Please design the member that ties the two side rails of a mobile standing frame together and carries its two columns. Datum: the point midway between the two columns' axes, at the height of your top face; x across the frame. The rails' inner faces stand at x = ±310 and their tops are flush with yours; they are 30 mm deep. The columns stand at x = ±290, y = 0. Each is held from below by one M16 screw on its axis and four M10 screws, at 9.3 mm outward with y = ±34.8, and 27.6 mm inward with y = ±23.1. Under your top, these screws also pass through a 6 mm steel seat for each column, which reaches 85 mm inward from the rail, is 147 mm wide between your bends, and is welded to you and to the rail. Tread plates begin at y = -105 and y = 55, level with your top. Under their edges run bearers, 4 to 29 mm below the top, to be joined to your sides. Each column can bring in 680 N m fore and aft and 215 N m sideways. Indoor use, wiped daily. 300 a year.

The member has to fill the 160 mm between the tread plates, lie flush with them and offer the bearers a side to be welded to. A channel, open downward, does all three. It is laser-cut from 3 mm S235 and folded twice with a 3 mm inside radius, so no tool is needed beyond the press brake.

The flanges reach 30 mm down, as deep as the rails and 1 mm past the bearers, which leaves a full face for the stitches. Length is 620 mm, rail to rail. If the channel alone took the sideways 215 N m, its section modulus of about 1,515 mm³ would give 142 MPa, under the 235 MPa yield; the bearers take a share as well. The fore-and-aft moment enters only 20 mm from each rail and passes into it there through the 6 mm seat and its welds; the 3 mm top is not meant to carry it alone.

Clearance holes of 11 and 17.5 mm are cut with the outline, so both columns are placed by one laser program.

CAD program (FreeCAD, mm):

```python
"""Cross member."""

import math
import FreeCAD as App
import Part
from FreeCAD import Vector

DECK_W = 620  # between the rails
RAIL_H = 30
CROSS_Y, CROSS_T = (-105, 55), 3
COLUMN_X = 290
FOOT_SCREWS = [(36 * math.cos(math.radians(a)), 36 * math.sin(math.radians(a))) for a in (75, 140, -140, -75)]
SIDES = (-1, 1)
CLEAR = {3: 3.4, 4: 4.5, 5: 5.5, 6: 6.6, 8: 9, 10: 11, 12: 13.5, 16: 17.5}


def drill(shape, d, depth, *places):
    """Holes that go right through a sheet of this depth, down from each place."""
    tools = [Part.makeCylinder(d / 2, depth + 2, Vector(*p) - Vector(0, 0, depth + 1)) for p in places]
    return shape.cut(tools)


def rounded_block(inset, r):
    """A block as long as the member, inset at the top and sides, with its long top edges rounded."""
    width = CROSS_Y[1] - CROSS_Y[0] - 2 * inset
    corner = Vector(-DECK_W / 2, CROSS_Y[0] + inset, -RAIL_H)
    block = Part.makeBox(DECK_W, width, RAIL_H - inset, corner)
    edges = [e for e in block.Edges if abs(e.CenterOfMass.x) < 0.01 and abs(e.CenterOfMass.z + inset) < 0.01]
    return block.makeFillet(r, edges)


# bends of inside radius CROSS_T
member = rounded_block(0, 2 * CROSS_T).cut(rounded_block(CROSS_T, CROSS_T))
member = drill(member, CLEAR[10], CROSS_T, *[(s * (COLUMN_X + x), y, 0) for s in SIDES for x, y in FOOT_SCREWS])
member = drill(member, CLEAR[16], CROSS_T, *[(s * COLUMN_X, 0, 0) for s in SIDES])

result = member
Part.show(result)
```
